Two dust hoses under the router's gantry join into one, in a small box. Its floor is a plate 460 mm across and 154 mm deep, with two 121 mm ports, 150 mm to each side of the middle. Flat end walls stand on the floor's long edges, with 150 mm between them. Your piece closes the rest of the box, in one.

From the floor's upper face and its middle, the outgoing hose's spigot stands on your piece at a height of 163 mm, on the centre line. It is 140 mm outside and 136 mm inside. The air carries chips, so avoid pockets and sharp turns. Suction reaches 3 kPa. One goes on each machine, 200 a year.

One strip of 2 mm DC01, 150 mm wide, with four bends makes sides, shoulders and top without a seam across the airflow. It is laser cut, folded, and welded to the floor and end walls.

The sides stand flush with the floor's ends, 460 mm apart, and rise 65 mm. That keeps the full ports open, with 17.5 mm between each port's edge and the wall. From there the shoulders lean in at 34 degrees and lead the air to the middle, where square corners would collect chips.

The top is flat over 170 mm, so the 140 mm spigot has 15 mm around it across the bends for its weld. The hole is 136 mm, equal to the spigot's bore. At 3 kPa the top carries under 80 N, which 2 mm sheet takes easily.

CAD program (CadQuery, mm):

```python
"""Duct band.

Heights count from the workshop's floor: the upper face of the box's floor lies at z = 1215, with its middle at x = y = 0 and its 460 mm along y.
"""

import cadquery as cq

SHEET = 2
DUCT_W = 154
DUCT_Y = 230
DUCT_Z = (1213, 1280, 1378)
BIG_SPIGOT = 140


def outline(floor):
    """The duct's outer section in y and z, closed along the floor."""
    return cq.Workplane("YZ").polyline([
        (DUCT_Y, floor), (DUCT_Y, DUCT_Z[1]), (85, DUCT_Z[2]),
        (-85, DUCT_Z[2]), (-DUCT_Y, DUCT_Z[1]), (-DUCT_Y, floor),
    ]).close()


DUCT_HALF, DUCT_FLOOR = DUCT_W / 2, DUCT_Z[0] + SHEET

# each bend has an inside radius of one thickness
outside = (
    outline(DUCT_FLOOR)
    .extrude(DUCT_HALF - SHEET, both=True)
    .edges("|X and (not <Z)")
    .fillet(2 * SHEET)
)
inside = (
    outline(DUCT_FLOOR - SHEET)
    .offset2D(-SHEET)
    .extrude(DUCT_HALF - SHEET, both=True)
    .edges("|X and (not <Z)")
    .fillet(SHEET)
)
spigot_hole = (
    cq.Workplane("XY", origin=(0, 0, DUCT_Z[2]))
    .circle(BIG_SPIGOT / 2 - SHEET)
    .extrude(-SHEET)
)

result = outside.cut(inside).cut(spigot_hole)
```
